Between a robot joint's gear and the next link sits a turning flange, which must release the link from the side while the link's screws stay in. From the link's face, the link has a 118 mm bore 7 mm deep, ten M6 screws with 11 mm washers on a 132 mm circle from 18°, a 3 mm guide pin on it at 181° and a radial M3 locking screw at 0°, 4 mm below the face; on the other side are the gear's 110 mm ring at 9.5 mm with sixteen M5 threads behind it on a 100 mm circle, a lip seal that runs on 118 mm at 12.2 to 18.2 mm, a 32 by 4 mm shaft seal, a 20 mm hollow axle, and a 146 mm sliding seam ring that starts at 3.7 mm. It carries 330 Nm of torque or tilt, 550 Nm when the brake slips, and the gear must be vented and greased from outside; 6,000 are needed a year.

Nearly every surface is round and must run true, so the flange is turned from 6061 and the keyholes are milled afterwards. The washers drop through 12 mm openings, and a 10° twist seats them on a 3.5 mm rim. Tilted by 550 Nm, the worst screw pulls 1,670 N about 6 mm outside the hub. On its 38 mm share of the rim that gives about 125 MPa.

Outside the screw channel a land 0.9 mm wide and 1.6 mm high is left standing, on which the seam ring slides.

The hub runs in the lip seal and holds the gear's ring in a recess with 0.02 mm of play on the radius. The sixteen gear screws are sunk from the link's side and clamp a floor 7.5 mm thick.

The hole for the locking screw is drilled on inward, between two gear screws, and meets a 2 mm hole into the gear. With the screw out, it vents the gear and takes a grease needle.

The part in build123d (millimetres):

```python
"""Large output flange."""

from collections import namedtuple
from functools import cache
from math import cos, radians, sin, tan
from build123d import *

SIZES = dict(
    name=("Large", "Medium", "Small"),
    r=(74.5, 58, 45),
    port_z=(89.3, 67.6, 61.7),
    port_x=(86.7, 67.5, 54),
    crotch=(6, 5, 4),  # blend between barrel and port, where it is tightest
    flange_t=(3.5, 3, 2.2),
    mouth=(10.5, 7.6, 6),  # where the barrel begins
    rim=(143, 104.5, 90.5),  # middle of the slanted rim
    crown=(176, 134, 113.5),
    crown_tilt=(10, 12, 12),
    cap_corner=(12, 12, 10),
    cap_wall=(2.5, 2, 2),
    post_r=(64.5, 49, 37),
    post_m=(4, 3, 3),
    post_stud=(10, 8, 6),  # male end of a board post
    cap_posts=(((30, 20), (90, 10), (150, 0), (210, 0), (270, 10), (330, 20)), ((45, 14), (135, 0), (225, 0), (315, 14)), ((60, 14), (180, 0), (300, 14))),  # angle, length
    wall=(3, 2.8, 2.5),
    stock=(1.2, 1.2, 0.5),  # on the casting's machined faces
    web=(5, 4.5, 4),  # bulkhead and rear wall
    bolts=(10, 10, 8),  # coupling
    bolt_m=(6, 4, 3),
    bolt_l=(14, 12, 8),
    bolt_r=(66, 51, 39),
    keyhole=(12, 9, 7),
    land_h=(1.6, 1, 0.8),  # carries the slide ring on the output flange, and stays under the spanner
    align_l=(20, 16, 16),  # alignment screw
    pilot_r=(59, 46, 34),  # spigot and seal hub
    hub_fillet=(1, 0.5, 0.5),  # where the output flange's rim meets its seal hub
    neck_bore=(100, 82, 61),  # of a tube end, under the groove for its bolt heads
    neck_fillet=(3, 1.5, 1.5),  # in that groove's corners
    seal_w=(6, 4, 2.5),
    flange_seal=((24, 32, 4), (19, 27, 4), (16, 22, 3)),  # on the motor shaft: bore, outside, width
    shield_seal=((25, 32, 4), (20, 26, 4), (17, 23, 3)),
    gear=(32, 25, 17),  # catalogue size of the hat-type strain wave gear
    gear_r=(71, 55, 40),
    spline_r=(55, 42.5, 30),
    cup_r=(41, 32, 22),
    spline_z=((9.5, 23.5), (7, 17), (5, 11.5)),
    shoulder=(50, 40, 30),  # seat of the gear
    gear_m=(5, 4, 3),
    gear_screw_r=(66, 51, 37),
    gear_screw_at=(0, 15, 0),
    gear_screw_l=(35, 30, 25),
    out_screw_r=(50, 38.5, 27),
    out_screw_l=(30, 25, 16),
    out_screw_z=(2, 0, 1),
    stator_r=(47.5, 40, 30),
    rotor_r=(27, 26, 15),
    stack=((61, 106), (49, 73.5), (40, 54)),  # laminations
    end_turns=(7, 5, 5),
    end_turns_r=(43.5, 36.5, 27.5),  # 1.5 or more clear of the cast wall
    lead_pocket=(12, 10, 8),  # in the end winding
    lead_hole=(16, 14, 11),
    lead_rise=(4.5, 3, 3.5),  # of the motor's leads over its laminations
    deck=(119.5, 84.5, 65),  # back of the motor's rear wall
    bearing=("6805", "6804", "6803"),
    axle_bearing=("6804", "6802", "6801"),
    axle_r=(10, 7.5, 6),
    axle_bore=(16, 12, 9),
    brake_at=(240, 255, 240),
    reader_at=(180, 180, 120),
    hub_r=(19, 15, 13),  # brake hub
    hub_pin_l=(8, 6, 6),
    star_arm=((12, 3), (12, 3), (8.5, 2.4)),  # width at root and tip
    clutch=((0.6, 0.9, 0.65), (0.5, 0.75, 0.5), (0.4, 0.55, 0.35)),  # its disc spring: thickness, free rise of the cone, squeeze
    circlip=((36, 1.75, 4.2), (28.6, 1.5, 3.5), (24.9, 1.2, 3.1)),  # DIN 471: groove, thickness, width
    board=(136, 98.5, 79),
    board_r=(69.5, 53.5, 41),
    heat_posts=((270, 330), (225, 315), ()),  # these posts clamp the heat plate to their bosses
    plugs_x=(46, 33, 23),  # the row of sockets
    notch_x=(58.5, 44, 32),  # the wires rise past the board here
    post_l=(16, 12, 12),
    disc_r=(28, 20, 15),
    bushing_bore=(3.4, 2.5, 2),
    heavy_sockets=(("J1", "J3"), ("J3",), ()),  # these power sockets are XT30, the others Nano-Fit
)
Size = namedtuple("Size", SIZES)
LARGE, MEDIUM, SMALL = (Size(*column) for column in zip(*SIZES.values()))
DRAFT = 1.2
LAND_W = 0.9
BAND_T = 1
SLIDE_T = 0.5
SPIGOT = 6.5
TWIST = 10
GUIDE_AT = 181
GUIDE_D = 3
ALIGN_Z = 4
ALIGN_THREAD = 6.3
SLIP = 0.02
LEAD_IN = 0.4
PILOT_PLAY = 0.05
OUTPUT_SCREWS = 16
FLANGE_LIP = 1.5
PITCH = {2.5: 0.45, 3: 0.5, 4: 0.7, 5: 0.8, 6: 1, 8: 1.25, 16: 1.5}
CLEAR = {2.5: 2.9, 3: 3.4, 4: 4.5, 5: 5.5, 6: 6.6}
CAP_HEAD = {2.5: (4.5, 2), 3: (5.5, 2.5), 4: (7, 3), 5: (8.5, 4), 6: (10, 5)}  # diameter, key
UP = (Align.CENTER, Align.CENTER, Align.MIN)
DOWN = (Align.CENTER, Align.CENTER, Align.MAX)


def polar(r, angle):
    return r * cos(radians(angle)), r * sin(radians(angle))


def lean(depth, angle=DRAFT):
    return depth * tan(radians(angle))


def bolt_angles(s):
    return [(k + 0.5) * 360 / s.bolts for k in range(s.bolts)]


def seal_top(s):
    return s.spline_z[1] - s.gear_m - 0.3


def slide_r(s):
    """The slide ring's two seats."""
    return s.r - BAND_T - SLIDE_T


def drill_depth(m, thread):
    return thread + 2 * PITCH[m]


OUTPUT_ANGLES = [(k + 0.5) * 360 / OUTPUT_SCREWS for k in range(OUTPUT_SCREWS)]


def align_thread(s):
    return Location(Plane((s.pilot_r, 0, -ALIGN_Z), (0, 1, 0), (1, 0, 0)))


def outline(points):
    """Corners (r, z), (r, z, chamfer) or (r, z, -radius), as points (r, z, radius of the arc that ends there; positive if it turns left)."""
    path = []
    for before, (r, z, *edge), after in zip([points[-1], *points], points, [*points[1:], points[0]]):
        if not edge:
            path.append((r, z, 0))
            continue
        corner = Vector(r, z)
        back, on = ((Vector(*p[:2]) - corner).normalized() for p in (before, after))
        leg = edge[0] if edge[0] > 0 else -edge[0] / tan(radians(back.get_angle(on)) / 2)
        arc = 0 if edge[0] > 0 else edge[0] if back.cross(on).Z > 0 else -edge[0]
        path += [(r + back.X * leg, z + back.Y * leg, 0), (r + on.X * leg, z + on.Y * leg, arc)]
    return path


def section(points):
    """Half section of a round piece."""
    path = outline(points)
    with BuildSketch(Plane.XZ) as sketch:
        with BuildLine():
            for a, b in zip([path[-1], *path], path):
                RadiusArc(a[:2], b[:2], -b[2]) if b[2] else Line(a[:2], b[:2])
        make_face()
    return sketch.sketch


@cache
def tapped(m, thread, depth=None, pitch=None):
    """A tapped hole under z = 0, with the drilled hole below its thread."""
    core, depth = (m - (pitch or PITCH[m])) / 2, depth or drill_depth(m, thread)
    with BuildPart() as hole:
        revolve(section([(0, 0), (m / 2, 0), (m / 2, -thread), (core, -thread), (core, -depth), (0, -depth - lean(core, 20))]), Axis.Z)
    return hole.part


def keyholes(s):
    """Keyhole tracks for the coupling bolts, and the guide pin's groove."""
    with BuildSketch() as sketch:
        for angle, width in [*((a, CLEAR[s.bolt_m]) for a in bolt_angles(s)), (GUIDE_AT, GUIDE_D + 0.1)]:
            with BuildLine(mode=Mode.PRIVATE):
                track = CenterArc((0, 0), s.bolt_r, angle, TWIST)
            SlotArc(track.edge(), width)
        with Locations(*[polar(s.bolt_r, a + TWIST) for a in bolt_angles(s)]):
            Circle(s.keyhole / 2)
    return sketch.sketch


def flange_seal_z(s):
    return s.spline_z[0] - s.flange_seal[2]


def flange_profile(s):
    """Without the channel for the bolt heads, which leaves the slide ring's land standing."""
    seat, top, bore, land, seal = s.spline_z[0], seal_top(s), s.axle_bore / 2, s.flange_t + s.land_h, s.flange_seal[1] / 2
    return [(bore, -SPIGOT, 0.8), (s.pilot_r - PILOT_PLAY, -SPIGOT, LEAD_IN), (s.pilot_r - PILOT_PLAY, 0), (s.r, 0, 0.3), (s.r, s.flange_t, 0.3), (slide_r(s), s.flange_t), (slide_r(s), land),
            (s.pilot_r, land), (s.pilot_r, top, LEAD_IN), (s.spline_r + SLIP, top, LEAD_IN), (s.spline_r + SLIP, seat), (seal, seat, LEAD_IN), (seal, flange_seal_z(s)),
            (s.axle_r, flange_seal_z(s), LEAD_IN), (s.axle_r, FLANGE_LIP - SPIGOT), (bore, FLANGE_LIP - SPIGOT)]


def bolt_channel(s):
    return s.pilot_r + 0.2, slide_r(s) - LAND_W


def grease_way(s):
    return s.pilot_r - s.cup_r + 3.5


@cache
def make_output_flange(s):
    hub, land = bolt_channel(s)
    with BuildPart() as flange:
        revolve(section(flange_profile(s)), Axis.Z)
        revolve(section([(hub, s.flange_t, -s.hub_fillet), (land, s.flange_t), (land, s.mouth), (hub, s.mouth)]), Axis.Z, mode=Mode.SUBTRACT)
        extrude(keyholes(s), amount=s.mouth, mode=Mode.SUBTRACT)
        with Locations(*[(*polar(s.out_screw_r, a), s.out_screw_z) for a in OUTPUT_ANGLES]):
            Cylinder(CLEAR[s.gear_m] / 2, s.spline_z[0] - s.out_screw_z, align=UP, mode=Mode.SUBTRACT)
            Cylinder(CAP_HEAD[s.gear_m][0] / 2 + 0.5, SPIGOT + s.out_screw_z, align=DOWN, mode=Mode.SUBTRACT)
        # the alignment screw's hole goes on to the wave generator: with the screw out it vents the gear and takes a grease needle
        with Locations(align_thread(s)):
            add(tapped(3, ALIGN_THREAD, grease_way(s)), mode=Mode.SUBTRACT)
        with Locations((s.cup_r - 2, 0, -ALIGN_Z)):
            Cylinder(1, ALIGN_Z + s.spline_z[0], align=UP, mode=Mode.SUBTRACT)
    return flange.part


result = make_output_flange(LARGE)
```
